Front end piece of a flameproof motor; it carries the motor on its machine. Stations are in mm behind the mounting face.
- Machine: 110 j6 centring, 3.5 long, pointing forward; four M8 bolts on a 130 circle, at 45°. Room across: 140 square.
- Shaft seal, 30 x 44 x 7, front face at 2.5, changed from the front.
- Ball bearing, 62 x 16, front face at 14.3. It slides, pushed rearward by a spring and shim that need 3.3 in front of it.
- A cap with a 62 h6 spigot enters from behind, from 31 to 46. Its 88 rim takes four M4 screws on a 79 circle, at 45°.
- Housing: front face at 11, bore 92 H7 with a 2.7 long entry ramp. Four M5 threads on a 106 circle, 20° off the axes, anticlockwise seen from behind.
- The joints with the housing and with the cap must stop flame: each 12.5 long, 0.2 gap at most. The housing's also needs a water seal.
- Loads: 1,070 N across at the bearing; 10 bar from behind.
- 600 a year.

Bearing, cap and housing must share one axis, so I turn the bearing seat and the rear spigot in one chucking, from 6061-T6 bar. Bar also has no pores to leak flame. The front, the square and the holes follow.

The plate is 120 square and 11 thick, with its corners turned to 154.

One bore of 62.01 H6 runs from 11 to 46 and takes both bearing and cap. Less the bore's chamfer of 1 and the cap's of 0.5, the cap's flame joint is 13.5 long, with a gap of 0.05 at most. A small relief at its floor lets the shim sit flat.

The 91.93 spigot reaches 31. Its O-ring groove lies near the plate, past the housing's ramp, and leaves 13.3 of plain joint behind it.

The M5 heads seat 5.5 behind the face and are 5 high, so they stay clear of the machine. Their counterbores cut the centring ring's edge in four short places. At 10 bar the 92 bore gives 6.6 kN, 117 MPa in each M5.

The seal's 44 bore opens forward and stops at a 39 shoulder.

The part in CadQuery (millimetres):

```python
"""Front flange."""

import math
import cadquery as cq

SPIGOT_PLAY = 0.07  # H7/f7, off the spigot: a flame joint may have a gap of 0.2
FLOAT = 0.01  # over the nominal size, in the bearing's seat (H6); the bearing slides in by hand
EDGE = 0.5  # broken edges
LEAD_IN = 1
PITCH = {3: 0.5, 4: 0.7, 5: 0.8, 8: 1.25}  # ISO metric coarse
CLEARANCE = {3: 3.4, 4: 4.5, 5: 5.5}
DRILL_POINT = 140
O_GROOVE_W = 2.7
O_GROOVE_DEPTH = 1.55
O_GROOVE_LAND = 3
FLANGE_SIDE, FLANGE_T, FLANGE_CORNER_D = 120, 11, 154
PILOT_D, PILOT_H, PILOT_INNER_D = 110, 3.5, 94
RECESS_D, RECESS_Z, RECESS_BLEND = 91, 1, 3
MOUNT_CIRCLE, MOUNT_HOLE = 130, 8.4
FRONT_SCREW_CIRCLE, FRONT_SCREW_ANGLE, FRONT_SCREW_Z, FRONT_SCREW_SINK = 106, 20, 5.5, 9.5
SEAL_D, SEAL_W, SEAL_Z = 44, 7, 2.5  # shaft seal 30 x 44 x 7, changed from outside
SEAL_STOP_D, SPRING_SEAT_Z, SEAT_RELIEF_W, SEAT_RELIEF_DEPTH = 39, 11, 1, 0.3
FRONT_SPIGOT_D, FRONT_SPIGOT_Z = 92, 31
HUB_D, HUB_Z = 88, 46
FRONT_BEARING = (30, 62, 16)  # 6206, floating against a wave spring
CAP_SCREW_CIRCLE, CAP_SCREW_ANGLE = 79, 45
TAPPED = {"front": 13, "cap": 10.5, "rear": 11, "brake": 7, "fittings": 9}  # depths of thread


def point_of(d, angle=DRILL_POINT):
    """The height of a drill's point."""
    return d / 2 / math.tan(math.radians(angle / 2))


def drilled_depth(size, depth):
    return depth + 3 * PITCH[size]


def tapped_hole(size, depth):
    """A blind tapped hole that runs down from z = 0."""
    drill = round(size - PITCH[size], 1)
    drilled = drilled_depth(size, depth)
    return (
        cq.Workplane("XZ")
        .polyline([
            (0, 0), (size / 2, 0), (size / 2, -depth), (drill / 2, -depth),
            (drill / 2, -drilled), (0, -drilled - point_of(drill)),
        ])
        .close()
        .revolve(360, (0, 0), (0, 1))
        .val()
    )


FRONT_SEAT_D = FRONT_BEARING[1] + FLOAT

pilot_r = PILOT_D / 2
corner_r = FLANGE_CORNER_D / 2
spigot_r = (FRONT_SPIGOT_D - SPIGOT_PLAY) / 2
hub_r = HUB_D / 2
seal_r = SEAL_D / 2
seat_r = FRONT_SEAT_D / 2
groove_z = FLANGE_T + O_GROOVE_LAND

# (radius, z), from front to rear
FLANGE_OUTSIDE = [
    (pilot_r - EDGE, -PILOT_H), (pilot_r, -PILOT_H + EDGE), (pilot_r, 0),
    (corner_r - EDGE, 0), (corner_r, EDGE), (corner_r, FLANGE_T - EDGE), (corner_r - EDGE, FLANGE_T),
    (spigot_r, FLANGE_T),
    (spigot_r, groove_z), (spigot_r - O_GROOVE_DEPTH, groove_z),
    (spigot_r - O_GROOVE_DEPTH, groove_z + O_GROOVE_W), (spigot_r, groove_z + O_GROOVE_W),
    (spigot_r, FRONT_SPIGOT_Z - LEAD_IN), (spigot_r - LEAD_IN, FRONT_SPIGOT_Z),
    (hub_r, FRONT_SPIGOT_Z), (hub_r, HUB_Z - EDGE), (hub_r - EDGE, HUB_Z),
]
FLANGE_BORE = [
    (PILOT_INNER_D / 2, -PILOT_H), (RECESS_D / 2, RECESS_Z),
    (seal_r + EDGE, RECESS_Z), (seal_r, RECESS_Z + EDGE), (seal_r, SEAL_Z + SEAL_W),
    (SEAL_STOP_D / 2, SEAL_Z + SEAL_W), (SEAL_STOP_D / 2, SPRING_SEAT_Z),
    (seat_r + SEAT_RELIEF_DEPTH, SPRING_SEAT_Z), (seat_r + SEAT_RELIEF_DEPTH, SPRING_SEAT_Z + SEAT_RELIEF_W),
    (seat_r, SPRING_SEAT_Z + SEAT_RELIEF_W),
    (seat_r, HUB_Z - LEAD_IN), (seat_r + LEAD_IN, HUB_Z),
]

square = (
    cq.Workplane("XY")
    .box(FLANGE_SIDE, FLANGE_SIDE, FLANGE_T, centered=(True, True, False))
    .edges("#Z")
    .chamfer(EDGE)
    .union(cq.Workplane("XY").circle(PILOT_D / 2 + 1).extrude(HUB_Z, both=True))
)

flange = (
    cq.Workplane("XZ")
    .polyline(FLANGE_OUTSIDE + FLANGE_BORE[::-1])
    .close()
    .revolve(360, (0, 0), (0, 1))
    .edges()
    .filter(lambda e: e.geomType() == "CIRCLE" and abs(e.radius() - RECESS_D / 2) < 0.01)
    .fillet(RECESS_BLEND)
    .intersect(square)
)

# mounting holes
flange = (
    flange.copyWorkplane(cq.Workplane("XY", origin=(0, 0, FLANGE_T)))
    .polarArray(MOUNT_CIRCLE / 2, 45, 360, 4)
    .hole(MOUNT_HOLE)
)

# front screws, sunk from the pilot's side; seen from there the angle runs the other way
pilot_face = cq.Plane(origin=(0, 0, -PILOT_H), xDir=(1, 0, 0), normal=(0, 0, -1))
flange = (
    flange.copyWorkplane(cq.Workplane(pilot_face))
    .polarArray(FRONT_SCREW_CIRCLE / 2, -FRONT_SCREW_ANGLE, 360, 4)
    .cboreHole(CLEARANCE[5], FRONT_SCREW_SINK, PILOT_H + FRONT_SCREW_Z)
)

# cap screws
cap_hole = tapped_hole(4, TAPPED["cap"])
flange = (
    flange.copyWorkplane(cq.Workplane("XY", origin=(0, 0, HUB_Z)))
    .polarArray(CAP_SCREW_CIRCLE / 2, CAP_SCREW_ANGLE, 360, 4)
    .eachpoint(lambda loc: cap_hole.moved(loc), True, combine="cut")
)

result = flange
```
